Plug over the control spool of a rock hammer. Depths count from the cylinder block's top face, in mm.

- Seat in the block: 60 mm bore down to 18, a 118 degree cone, then a 50 mm bore. Supply oil at up to 210 bar stands below depth 78.
- A flat steel head is bolted over the top face and covers the seat.
- The spool's stem, 35.96 mm in diameter with a 1 mm chamfer on its end, slides up into the cap and must be stopped when its end is at depth 24.
- The room over the stem has to drain through a way in the bore's wall at depth 31, whichever way round the cap is fitted.
- No oil may reach the top face.
- The stem strikes about 390 times a minute.
- Must come out for service from above.
- 40 per year.

Oil pushes the cap upward on the ring between bore and stem: 946 mm² at 21 MPa, about 20 kN. The head above already covers it, so the cap is 72 mm long, ends flush with the top face and needs no screws of its own. Its 60 mm shoulder sits on the block's cone, which fixes its depth.

A 36 mm bore guides the stem, with 0.04 mm of play. Its floor lies at depth 24 and is the spool's stop, so I use tempered 42CrMo4. Seat and bore are turned in one chucking, because the stem would bind if they ran out.

For the drain, one 8 mm hole leads into a groove round the outside, 10 mm wide, that meets the block's way at any angle. The hole reaches up only to depth 27, so in a plain bore the stem, below its chamfer, would shut it in the last 2 mm, and up to 2 cm³ of trapped oil would hold the spool off its stop. So the bore has a recess 38 mm in diameter from the floor down to depth 36, which keeps the hole open and leaves 3 mm of wall inside the groove. An O-ring in the 60 mm rim keeps oil from the top face. An M10 thread in the top takes a puller.

CAD program (CadQuery, mm):

```python
"""Valve cap. Its head seats on a cone in the block, and the steel head above holds it down.

z counts up from the cap's lower end, which lies at depth 72. BLOCK_L, SPOOL_Z and STEM_VENT_Z count up from the block's lower face.
"""

from math import radians, tan
import cadquery as cq

DRILL_POINT = tan(radians(31))  # a 118 degree point's length per mm of radius

BLOCK_L = 580
SPOOL_D = 50
SPOOL_STEM = 36
SPOOL_STROKE = 36
VALVE_CAP_L, VALVE_CAP_HEAD, SPOOL_Z = 72, (60, 18), 320
SPOOL_STEPS = (62, 118, 144, 200)  # lower land, neck, upper land, stem
STEM_VENT_Z = 549
SPOOL_PLAY = 0.04


def groove(r, deep, z, width):
    return [(r, z), (r + deep, z), (r + deep, z + width), (r, z + width)]


O_RING_DEPTH = 4.1
O_RING_W = 6.6
VALVE_CAP_Z, CAP_RING_Z = BLOCK_L - VALVE_CAP_L, VALVE_CAP_L - VALVE_CAP_HEAD[1] / 2
STEM_ROOM, CAP_VENT_Z = SPOOL_Z + SPOOL_STEPS[3] + SPOOL_STROKE - VALVE_CAP_Z, STEM_VENT_Z - VALVE_CAP_Z
STEM_RECESS = 38, CAP_VENT_Z - 5  # diameter and lower end; it keeps the vent open when the stem is at its stop
VENT_D, VENT_DEPTH = 8, 12
PULLER_D, PULLER_PITCH, PULLER_DEPTH = 10, 1.5, 12


def valve_cap_nodes():
    wide, low = STEM_RECESS
    r, head, stem, under = (SPOOL_D - SPOOL_PLAY) / 2, VALVE_CAP_HEAD[0] / 2 - 0.04, SPOOL_STEM / 2, VALVE_CAP_L - VALVE_CAP_HEAD[1]
    return [(stem + 1, 0), (r - 1, 0), (r, 1), *groove(r, -3, CAP_VENT_Z - 5, 10), (r, under - (head - r) * DRILL_POINT), (head, under), *groove(head, -O_RING_DEPTH, CAP_RING_Z - O_RING_W / 2, O_RING_W),
            (head, VALVE_CAP_L - 1), (head - 1, VALVE_CAP_L), (0, VALVE_CAP_L), (0, STEM_ROOM), (wide / 2, STEM_ROOM), (wide / 2, low), (stem, low), (stem, 1)]


def puller_thread_nodes():
    """The half section (r, z) of the tapped hole, down from the cap's top."""
    r, tap = (PULLER_D - PULLER_PITCH) / 2, PULLER_D / 2
    end = PULLER_DEPTH + 2 * PULLER_PITCH
    return [(0, 0), (tap, 0), (tap, -PULLER_DEPTH), (r, -PULLER_DEPTH), (r, -end), (0, -end - r * DRILL_POINT)]


# the stem's vent, and a thread for a puller
vent = cq.Workplane("XZ", origin=(0, SPOOL_D / 2, CAP_VENT_Z)).circle(VENT_D / 2).extrude(VENT_DEPTH)
puller_thread = (
    cq.Workplane("XZ", origin=(0, 0, VALVE_CAP_L))
    .polyline(puller_thread_nodes())
    .close()
    .revolve(360, (0, 0), (0, 1))
)

result = (
    cq.Workplane("XZ")
    .polyline(valve_cap_nodes())
    .close()
    .revolve(360, (0, 0), (0, 1))
    .cut(vent)
    .cut(puller_thread)
)
```
